Two antennas sit at the tail of a small quadcopter that crashes often, and one part should hold both. 2,000 a year; soft filament can't be printed here. Heights are from the lower deck.

- Two posts, 3.5 in diameter and 15.8 apart, stand between decks 20.0 apart. Both decks end 3.0 behind the posts' axes, with a notch 9.8 wide and 5.1 deep between the posts. The part may use them but gets no screws.
- Propeller tips pass 3.7 outboard of each post's axis, 10 to 12 up.
- Receiver antenna: a T with thin arms 1.1 thick and 54 across, lying level across the aircraft.
- Video antenna: a stub 5.0 x 8 with its lead from the base. It should point up and back, and must be replaceable.
- Two battery wires, each 2.2 thick, turn up between the posts in a bend of 7 radius, centred 25.9 up and 1.9 ahead of the posts.

A rigid bracket would snap or break an antenna, so this is soft TPU, and with printing ruled out it is injection moulded. The mould parts fore and aft; slides form the sleeves, ears and windows.

Softness also replaces screws. Two sleeves with 3.3 bores stretch over the 3.5 posts, and at 20.1 high they are lightly squeezed between the decks. Their 1.6 walls would pass the propeller tips by only 0.45, so a window 7 high opens the outer side at blade height and gives 1.3.

Two low ears grip the receiver antenna's arms in 1.0 holes, well below the blades. Each ear also has an open hook.

A web joins the sleeves and carries a cup tilted 45 degrees. Its 4.6 bore clips round the 5.0 stub. The upper side is open 3.4 wide, so the stub can be changed and the core draws straight out. A window through the web passes its lead, and a round scoop clears the bend of the battery wires.

The part in build123d (millimetres):

```python
"""Antenna mount: two sleeves, the web between them, the cup and two ears.

x runs across the aircraft, y aft and z up; the lower deck's upper face is at z = 4.0.
"""

from math import cos, radians, sin, tan
from build123d import *

HEAD_H = 2.0
PLATE_T = 2.0
POST_H = 20.0
BELLY = HEAD_H
DECK = BELLY + PLATE_T
TAIL_Y = 36.9
POST_X = 7.9
POST_REAR = 33.9
POST_D = 3.5
STRETCH, MOUNT_DRAFT = 0.2, 1  # the sleeves' bores are this much under the posts; the cup's bore is twice as much under the stub, the ears' holes half as much under the arms
SLEEVE_D, SLEEVE_BORE, SLEEVE_H = 6.5, POST_D - STRETCH, POST_H + STRETCH / 2
SLEEVE_WINDOW_Z, SLEEVE_WINDOW_H, SLEEVE_WINDOW_SPAN = 10.6, 7.0, 96
WEB_Z, WEB_FRONT, WEB_BACK, WEB_HALF = 13.0, 36.4, 39.6, 3.4
EAR_X, EAR_T, EAR_Y, EAR_H = 8.7, 2.8, 41.4, 6.6
HOOK_D, HOOK_MOUTH = 3.4, 2.0
CUP_D, CUP_L, CUP_FLARE_D, CUP_FLARE_L, CUP_ROOT, CUP_ANGLE = 8.6, 9.0, 12.5, 3.5, (39.4, 18.8), 45
DIPOLE_Y = 37.7
DIPOLE_Z = 8.0
ELEMENT_D = 1.1
STUB_D = 5.0
STUB_DEPTH = 8.0
STUB_HOLE = 2.6
CUP_BORE, CUP_MOUTH = STUB_D - 2 * STRETCH, 3.4  # the cup is a clip, open on its upper side so that its core draws straight
BATTERY_WIRE_D = 2.2
LOOP_AT = (32.0, 29.9)
LOOP_R = 7.0
LOOP_ROOM = 0.3
ON_FLOOR = (Align.CENTER, Align.CENTER, Align.MIN)
HANGING = (Align.CENTER, Align.CENTER, Align.MAX)


def polar(r, angle, origin=(0, 0)):
    return origin[0] + r * cos(radians(angle)), origin[1] + r * sin(radians(angle))


def meet(first, second):
    """Where two lines cross; each is a point and an angle."""
    (p, a), (q, b) = first, second
    run = ((q[0] - p[0]) * sin(radians(b)) - (q[1] - p[1]) * cos(radians(b))) / sin(radians(b - a))
    return polar(run, a, p)


def rounded(corners):
    """A face through corners (x, y, radius): straight edges with a tangent arc at each corner."""
    points = [Vector(x, y) for x, y, _ in corners]
    if sum(a.cross(b).Z for a, b in zip(points, points[1:] + points[:1])) < 0:
        return rounded(corners[::-1])
    ends, edges = [], []
    for before, here, after, (_, _, radius) in zip(points[-1:] + points, points, points[1:] + points[:1], corners):
        back, on = (before - here).normalized(), (after - here).normalized()
        setback = radius / tan(radians(back.get_angle(on)) / 2)
        ends.append((here + back * setback, here + on * setback))
        if radius:
            edges.append(Edge.make_tangent_arc(ends[-1][0], -back, ends[-1][1]))
    edges += [Edge.make_line(a[1], b[0]) for a, b in zip(ends, ends[1:] + ends[:1])]
    face = Face(Wire(edges))
    return face if face.normal_at().Z > 0 else -face


def both_sides(half):
    """Corners of one side and their mirror image; sharp corners on the middle line drop out."""
    half = [(x, y, r) for x, y, r in half if x > 0.001 or r]
    return half + [(-x, y, r) for x, y, r in half[::-1] if x > 0.001]


def upright(x):
    return (x, 0), 90


CUP = Plane((0, *CUP_ROOT), (1, 0, 0), (0, cos(radians(CUP_ANGLE)), sin(radians(CUP_ANGLE))))
STUB = CUP.offset(CUP_L - STUB_DEPTH).location


def cup_ways():
    """Side views of the cup's open upper side and of the lead's window through the web."""
    floor = polar(CUP_L - STUB_DEPTH, CUP_ANGLE, CUP_ROOT)
    heel, tip = polar(CUP_BORE / 2, CUP_ANGLE + 90, floor), polar(STUB_DEPTH + 1, CUP_ANGLE, floor)
    sill, lintel = (polar(way * STUB_HOLE / 2, CUP_ANGLE + 90, floor) for way in (-1, 1))
    front, above = upright(WEB_FRONT - 1), tip[1] + CUP_D
    return [floor, tip, (tip[0], above), (heel[0], above), heel], [sill, lintel, meet((lintel, 0), front), meet((sill, CUP_ANGLE), front)]


sleeves = [(POST_X, POST_REAR), (-POST_X, POST_REAR)]
with BuildPart() as mount:
    with BuildSketch(Plane.XY.offset(DECK)):
        with Locations(*sleeves):
            Circle(SLEEVE_D / 2)
    extrude(amount=SLEEVE_H)
    with BuildSketch(Plane.XY.offset(WEB_Z)):
        add(rounded(both_sides([(WEB_HALF, WEB_FRONT, 2), (POST_X - 2, POST_REAR - 1.5, 0), (POST_X + 1.5, POST_REAR + 2, 0), (WEB_HALF + 1, WEB_BACK, 3)])))
    extrude(amount=DECK + SLEEVE_H - WEB_Z)
    with BuildPart() as cup:
        with Locations(CUP):
            Cone(CUP_D / 2, CUP_D / 2 - CUP_L * tan(radians(MOUNT_DRAFT)), CUP_L, align=ON_FLOOR)
            fillet(cup.edges().filter_by(GeomType.CIRCLE).sort_by(Axis.Z)[-1], 0.6)
        with Locations(CUP.offset(-CUP_FLARE_L)):
            Cone(CUP_FLARE_D / 2, CUP_D / 2 - 0.1, 2 * CUP_FLARE_L, align=ON_FLOOR)
            Cylinder(CUP_FLARE_D / 2, CUP_FLARE_L, align=HANGING)
        split(bisect_by=Plane.XZ.offset(-TAIL_Y - 0.5), keep=Keep.BOTTOM)
        split(bisect_by=Plane.XY.offset(WEB_Z), keep=Keep.TOP)
    for side in (1, -1):
        with BuildSketch(Plane.YZ.offset(side * EAR_X)):
            with Locations((EAR_Y, DECK + EAR_H / 2)):
                Circle(EAR_H / 2)
                Rectangle(EAR_Y - POST_REAR, EAR_H, align=(Align.MAX, Align.CENTER))
                Circle(HOOK_D / 2, mode=Mode.SUBTRACT)
                Rectangle(HOOK_MOUTH, EAR_H, align=(Align.CENTER, Align.MAX), mode=Mode.SUBTRACT)
            with Locations((DIPOLE_Y, DIPOLE_Z)):
                Circle((ELEMENT_D - STRETCH / 2) / 2, mode=Mode.SUBTRACT)
        extrude(amount=EAR_T / 2, both=True)
        with BuildSketch(Plane.XY.offset(SLEEVE_WINDOW_Z)):
            with Locations((side * POST_X, POST_REAR)):
                Polygon((0, 0), *(polar(side * SLEEVE_D, way * SLEEVE_WINDOW_SPAN / 2) for way in (-1, 1)), align=None)
        extrude(amount=SLEEVE_WINDOW_H, dir=(0, 0, 1), mode=Mode.SUBTRACT)
    with BuildSketch(Plane.YZ):  # room for the battery lead
        with Locations(LOOP_AT):
            Circle(LOOP_R + BATTERY_WIRE_D / 2 + LOOP_ROOM)
    extrude(amount=WEB_HALF, both=True, mode=Mode.SUBTRACT)
    with Locations(*sleeves):
        Hole(SLEEVE_BORE / 2)
    with Locations(STUB):
        Cylinder(CUP_BORE / 2, STUB_DEPTH, align=ON_FLOOR, mode=Mode.SUBTRACT)
    for corners, width in zip(cup_ways(), (CUP_MOUTH, STUB_HOLE)):
        with BuildSketch(Plane.YZ):
            Polygon(*corners, align=None)
        extrude(amount=width / 2, both=True, mode=Mode.SUBTRACT)

result = mount.part
```
